A flat steel slide in a breaker's truck is pushed 23 mm by the cabinet's earthing switch and drawn back by a small tension spring. The post that we need, 3,000 a year, carries this slide, keeps it from lifting, ends its travel both ways and anchors the spring. It stands on the truck's 3 mm floor, held by a countersunk M4 x 12 screw from below; the slide is 5 thick, its underside runs 19.5 above the floor, and it has a slot 7 wide and 29 long for the post. The spring has wire of 0.7, pulls with 4 to 12 N and lies level, 29 above the floor; other pieces stop the slide after 0.3 sideways when a large force strikes it, and that force must not reach the post.

One turned piece does all four jobs. It is made from hexagon bar, 10 across flats, in free-cutting steel, because the loads are small and nearly every surface is turned or left as drawn. The hexagon stays for the lowest 19.5: the slide rests on its shoulder, 1.5 beyond the slot on each side, and a spanner holds it while the screw is tightened.

Above it a neck of 6 stands in the slot, and 29 - 6 = 23 is the travel. Across the slot it has 0.5 to each side; the slide is stopped after 0.3, so the large force passes the post by. A groove for a clip begins 0.2 above the slide and keeps it down.

The tip is 5 across, with a slanted groove 29 above the floor in which the spring's hook settles. The M4 thread is 11 deep, and the screw uses 9 of it. Zinc plating protects the post.

The part in OpenSCAD (millimetres):

```openscad
// Slide post. Above its clip it has a groove for a spring's hook.

$fn = 96;

M4_PITCH = 0.7;
SIDE_PLAY = 0.2;
TRAY_Z = 3;
TRAY_T = 3;
TRAY_IN = TRAY_Z + TRAY_T;
SLIDE_Z = 25.5;
SLIDE_T = 5;
POST_HEX = 10;
POST_THREAD = 11;
POST_D = 5;
POST_GROOVE = 4.5;
POST_NECK = 6;
CLIP = 4;
CLIP_T = 0.7;
eps = 0.01;

high = SLIDE_Z - TRAY_IN;
top = high + SLIDE_T + SIDE_PLAY;
groove = high + SLIDE_T + POST_GROOVE;

// A blind thread below z = 0; its core hole goes three pitches deeper.
module tapped_hole(d, depth, pitch) {
    core = round((d - pitch + 0.01) * 10) / 20;
    floor_z = -depth - 3 * pitch;
    rotate_extrude()
        polygon([
            [0, eps], [d / 2, eps], [d / 2, -depth], [core, -depth],
            [core, floor_z], [0, floor_z - core / tan(59)]
        ]);
}

// Corners of the groove for a clip DIN 6799 that begins at z.
function clip_groove(r, z, size, thickness) =
    let (past = z + thickness + 0.05)
    [[r, z], [size / 2, z], [size / 2, past], [r, past]];

// Corners of a groove with slanted flanks, such as a spring's hook lies in.
function hook_groove(r, z, seat, wire) = [
    [r, z - wire / 2 - r + seat],
    [seat, z - wire / 2],
    [seat, z + wire / 2],
    [r, z + wire / 2 + r - seat]
];

// Corners of a post's end with a groove for a small spring's hook.
function grooved_tip(r, groove) =
    let (tip = groove + 2.5)
    concat(hook_groove(r, groove, 1.7, 1), [[r, tip - 0.3], [r - 0.3, tip], [0, tip]]);

// The round neck, with the groove of a clip, and the tip above it.
module neck(r) {
    rotate_extrude()
        polygon(concat(
            [[0, 0], [r, 0]],
            clip_groove(r, top, CLIP, CLIP_T),
            [[r, top + 2], [r - 0.5, top + 2.5]],
            grooved_tip(POST_D / 2, groove)
        ));
}

difference() {
    union() {
        cylinder(r = POST_HEX / 2 / cos(30), h = high, $fn = 6);
        neck(POST_NECK / 2);
    }
    rotate([180, 0, 0])
        tapped_hole(4, POST_THREAD, M4_PITCH);
}
```
